This piece carries the motor of a ball screw slide and closes the screw's bearings. Distances run along the screw's axis from the bearing housing's face, towards the motor.

- Housing: a 25 mm seat, 2.2 deep. The bearing's 22 mm outer ring stands at −2 and must be pressed home; a shim behind it, nominally 0.3 mm, is picked at assembly so that a 2 mm spigot does this. Three M4 threads lie 16 mm from the axis: left, right and below.
- A lock nut, 15 mm over its corners, turns inside.
- Coupling: 19 mm in diameter, from 14 to 44. Its motor-side clamp screw, at 39 and 6 mm to the left, is tightened from above once the motor is on.
- Motor: 42 mm square, face at 54, 22 mm pilot 2 high, four M3 threads 4.8 deep on a 31 mm square.

The mount must come off while the slide stays bolted down. Thrust 118 N, motor torque 0.42 N m, motor 0.4 kg. 300 a year.

The mount is a 42 mm square block of 6061-T6, 54 long, with its corners cut by 3 mm to match the motor. It is milled in four set-ups.

A spigot of 24.96 mm, 2 long, centres it and presses on the outer ring. A 20 mm bore passes lock nut and coupling. From the other end, one bore of 22.05 mm, 37 deep, serves both as pilot seat and as room for the coupling.

To let the mount come off from the motor's side, its three M4 screws sit at the bottom of 7.5 mm wells with 10 mm under their heads. The motor's threads face the mount, so its screws must come from behind: four corner recesses leave a 6 mm flange, and an M3 × 10 then enters the motor by 4 mm.

A 10 mm hole from above, at 39.5, reaches the clamp screw. A shallow waist of 0.5 mm runs along top and bottom.

CAD program (CadQuery, mm):

```python
"""Y mount."""

import cadquery as cq

CLEAR = {2.5: 2.9, 3: 3.4, 4: 4.5, 5: 5.5, 6: 6.6}
LEAD_IN = 0.5

MOUNT = 54
SPIGOT_D, SPIGOT_L, MOUNT_BORE, MOUNT_CIRCLE, MOUNT_GRIP, MOUNT_FLOOR = 25, 2, 20, 16, 10, 17
ACCESS_D, ACCESS_AT, Y_WAIST = 10, (-5, 14.5), (12, 0.5)  # the waist: from, deep
Y_RECESS = (10.5, 6, 2.1, (1, -1))
MOTOR_SIZE, MOTOR_HOLES, MOTOR_PILOT = 42, 31, 22  # NEMA 17 face

MOUNT_SPOTS = [(-MOUNT_CIRCLE, 0), (MOUNT_CIRCLE, 0), (0, -MOUNT_CIRCLE)]

size = MOTOR_SIZE
inside, flange, radius, sides = Y_RECESS
waist_from, waist_deep = Y_WAIST

housing_face = cq.Workplane("XZ")
motor_face = cq.Workplane("XZ", origin=(0, MOUNT, 0))

mount = (
    motor_face.rect(size, size).extrude(MOUNT)
    .edges("|Y").chamfer(3)
    .union(housing_face.circle(SPIGOT_D / 2 - 0.02).extrude(SPIGOT_L))
)

# recesses along its edges
recess_length = MOUNT - flange - MOUNT_FLOOR
recess = (
    cq.Workplane("XY")
    .box(size - inside, recess_length, size - inside)
    .edges("|Z").fillet(radius)
)
for x in (-1, 1):
    for z in sides:
        middle = (size + inside) / 2
        mount = mount.cut(recess.translate((x * middle, MOUNT_FLOOR + recess_length / 2, z * middle)))

# the waist
waist_length = MOUNT - flange - waist_from
for z in sides:
    mount = mount.cut(
        cq.Workplane("XY")
        .box(size, waist_length, 2 * waist_deep)
        .translate((0, waist_from + waist_length / 2, z * size / 2))
    )

# way for the coupling
mount = mount.cut(
    cq.Workplane("XZ", origin=(0, MOUNT_FLOOR, 0)).circle(MOUNT_BORE / 2).extrude(MOUNT_FLOOR + SPIGOT_L)
)

# motor pilot
mount = (
    mount.cut(motor_face.circle((MOTOR_PILOT + 0.05) / 2).extrude(MOUNT - MOUNT_FLOOR))
    .faces(">Y").edges("%CIRCLE").chamfer(LEAD_IN)
)

# screw wells and housing screws
mount = mount.cut(motor_face.pushPoints(MOUNT_SPOTS).circle(7.5 / 2).extrude(MOUNT - MOUNT_GRIP))
mount = mount.cut(housing_face.pushPoints(MOUNT_SPOTS).circle(CLEAR[4] / 2).extrude(-MOUNT_GRIP))

# motor screws
mount = mount.cut(
    motor_face.rarray(MOTOR_HOLES, MOTOR_HOLES, 2, 2).circle(CLEAR[3] / 2).extrude(flange)
)

# clamp screw access
mount = mount.cut(
    cq.Workplane("XY", origin=(ACCESS_AT[0], MOUNT - ACCESS_AT[1], size / 2 - waist_deep))
    .circle(ACCESS_D / 2)
    .extrude(-(size / 2 - 3))
)

result = mount
```
